- Dark top piece at the front of a low mobile robot. It holds a display, and catches liquid that runs off the deck.
- Datum: the robot's middle at the floor; x forward, y left, z up.
- Display: 93 square on a threaded barrel of 52, centred at y = 0, z = 267, tilted up by 30 to 40° towards someone standing.
- White cover below: inner face at x = 685. Its top edge is at z = 227 in the middle and rises to 287 on the left, over a scanner, and round the corner on the right.
- Side seams: x = 500 on the right, 582 on the left.
- Deck rim: front edge at x = 615.5, sides at y = ±382.5, underside at z = 308. It is weighed, so nothing rigid may touch it. A soft seal hangs under it, 8.5 in from its edge; its lip needs a floor at z = 303 to lie on, and keeps the liquid outside it.
- A steel shelf, top at z = 300, x = 583 to 620, supports the piece. On the left, from y = 320 to 410, it reaches forward to x = 663, over the scanner. On the right a rail of the same height runs back from it, notched at x = 533 to 557 for a drain.
- Liquid may drain into an open well of radius 89 at x = 565, y = -325.
- 400 a year.

The display sets the slope: the face leans back by 34°, from z = 227 at the front. On the left it sweeps forward into a short 45° edge band, which leaves the scanner's corner free. A shape like this in 3 mm ABS is a thermoforming job at 400 a year, and all of it opens upward, off one simple tool.

Behind the crest, at z = 310, the sheet drops into a gutter at z = 303 and runs on under the deck rim to x = 601. The gutter's wall stands about 4 ahead of the rim and its floor 5 below it, so the weighing stays free. The floor's underside rests on the shelf at z = 300. The floor has no wall at its inner edge: the lip of the rim's seal lies on it and keeps the liquid out of the robot. One 6 mm hole at x = 545, y = -379.5 drains into the well.

The display's opening is routed straight down: 34.5 x 54 seen from above, which is 62 x 54 on the slope. The barrel passes, and the bezel hides the rest.

CAD program (CadQuery, mm):

```python
"""Nose."""

from math import cos, radians, tan
import cadquery as cq

HALF_L, HALF_W, CORNER_R = 688, 440, 60
CREASE_Z = 287
TOP_Z = 310
DECK_Z = 318
WALL = 3
EDGE_R = 6
LIP_R = 4.5
SLOPE_WALL = 1.3  # across an end trim's slope, in walls: the sheet thins there
SEAM_LONG, SEAM_SHORT, SEAM_GAP = 500, 582, 1.5  # the seams lie at these x beside the plain corners and the scanners' corners
DRAFT = 3
TAPER_LONG = SEAM_LONG + 25  # up to here an end cover's long flank is trimmed flush with the side
NOSE_Z, NOSE_ANGLE, NOSE_R, NOSE_CORNER, NOSE_SWEEP_Y, NOSE_SWEEP = 227, 34, 75, (610, -403), (185, 270, 265, 335), 42
NOSE_BLEND_R = 15
GUTTER_Z, GUTTER_GAP, GUTTER_LIP = 303, 4, (601, 371)  # the trims reach under the deck rim
DRAIN_X, DRAIN_Y, DRAIN_D = 545, 379.5, 6  # the gutter drains over the open well on the right
DISPLAY_Z = 267
DISPLAY_THREAD = 52
RIM_L = 1231
RIM_W = 765
RIM_R = 45
SLOPE = tan(radians(DRAFT))
NOSE_RUN = tan(radians(NOSE_ANGLE))
INNER_X = HALF_L - WALL


def span(x0, x1, y0, y1):
    """An upright block over this rectangle, from the ground to the deck."""
    return cq.Workplane("XY", origin=(x0, y0, 0)).box(x1 - x0, y1 - y0, DECK_Z, centered=False)


def end_plan(inset, back):
    """The outline of the front end, set in by inset, back to x = back."""
    def flank(seam, x):
        return HALF_W - inset - (x - seam) * SLOPE
    x, r = HALF_L - inset, CORNER_R - inset
    points = [(back, -flank(TAPER_LONG, back)), (x, -flank(TAPER_LONG, x)), (x, flank(SEAM_SHORT, x)), (back, flank(SEAM_SHORT, back))]
    return cq.Sketch().polygon(points + points[:1]).vertices(">X").fillet(r).reset()


def over_tool(r, t):
    """The radius of an edge, or of the tool under it, which is smaller by 0.8 of the wall."""
    return r - 0.8 * t


def nose_section(z, t):
    """The sloping nose at height z: round at the right, swept forward over the scanner at the left."""
    (cx, cy), r = NOSE_CORNER, NOSE_R - (z - NOSE_Z) * NOSE_RUN - t / cos(radians(NOSE_ANGLE))
    sweep_line = [(cx + r + s, y + t / 3) for s, y in zip((0, 0, NOSE_SWEEP, NOSE_SWEEP), NOSE_SWEEP_Y)]
    d = r * cos(radians(45))
    return (
        cq.Workplane("XY", origin=(0, 0, z))
        .moveTo(cx, cy - r)
        .threePointArc((cx + d, cy - d), (cx + r, cy))
        .lineTo(*sweep_line[0])
        .bezier(sweep_line)
        .lineTo(cx + r + NOSE_SWEEP, 550)
        .lineTo(400, 550)
        .lineTo(400, cy - r)
        .close()
        .val()
    )


def trim_body(t):
    """The dark top at one end: its outside (t = 0) or its forming tool (t = WALL)."""
    foot = NOSE_Z - 15
    x, y = RIM_L / 2 + GUTTER_GAP + t, RIM_W / 2 + GUTTER_GAP + t

    def on_crease(e):
        p = e.positionAt(0.5)
        return p.y < NOSE_CORNER[1] and p.x > NOSE_CORNER[0] + 5 and CREASE_Z - 12 < p.z < TOP_Z - t - 0.5

    def on_nose(e):
        p = e.positionAt(0.5)
        return p.x > SEAM_LONG and p.y < NOSE_SWEEP_Y[1]

    def on_lip(e):
        p = e.positionAt(0.5)
        return SEAM_LONG < p.x < x and abs(p.y) < y

    body = (
        cq.Workplane("XY", origin=(0, 0, foot))
        .placeSketch(end_plan(WALL - (CREASE_Z - foot) + SLOPE_WALL * t, 380))
        .extrude(TOP_Z - t - foot, taper=45)
        .intersect(span(SEAM_LONG - 15, 900, -600, 600))
        .intersect(cq.Solid.makeLoft([nose_section(z, t) for z in (foot - 5, DECK_Z)], True))
    )
    body = body.edges().filter(on_crease).fillet(over_tool(NOSE_BLEND_R, t))
    body = body.faces(">Z").edges().filter(on_nose).fillet(over_tool(EDGE_R, t))
    gutter = (
        cq.Workplane("YX", origin=(x / 2, 0, TOP_Z + 1))
        .placeSketch(cq.Sketch().rect(2 * y, x).vertices().fillet(RIM_R + GUTTER_GAP + t).reset())
        .extrude(TOP_Z + 1 - GUTTER_Z + t, taper=8)
    )
    return body.cut(gutter).faces(">Z").edges().filter(on_lip).fillet(over_tool(LIP_R, t))


def trim_plan():
    """What the router leaves of an end trim, seen from above."""
    return (
        cq.Workplane("XY")
        .placeSketch(end_plan(WALL + 0.1, SEAM_LONG + SEAM_GAP / 2))
        .extrude(DECK_Z)
        .cut(span(400, GUTTER_LIP[0], -GUTTER_LIP[1], GUTTER_LIP[1]).edges("|Z").fillet(30))
        .cut(span(400, SEAM_SHORT + SEAM_GAP / 2, 0, HALF_W + 5))
    )


def display_window():
    x = INNER_X - (DISPLAY_Z - NOSE_Z) * NOSE_RUN
    return span(x - 18.5, x + 16, -DISPLAY_THREAD / 2 - 1, DISPLAY_THREAD / 2 + 1).edges("|Z").fillet(12)


drain = cq.Workplane("XY", origin=(DRAIN_X, -DRAIN_Y, GUTTER_Z)).circle(DRAIN_D / 2).extrude(-(WALL + 1))

result = (
    trim_body(0)
    .cut(trim_body(WALL))
    .intersect(trim_plan())
    .cut(display_window())
    .cut(drain)
)
```
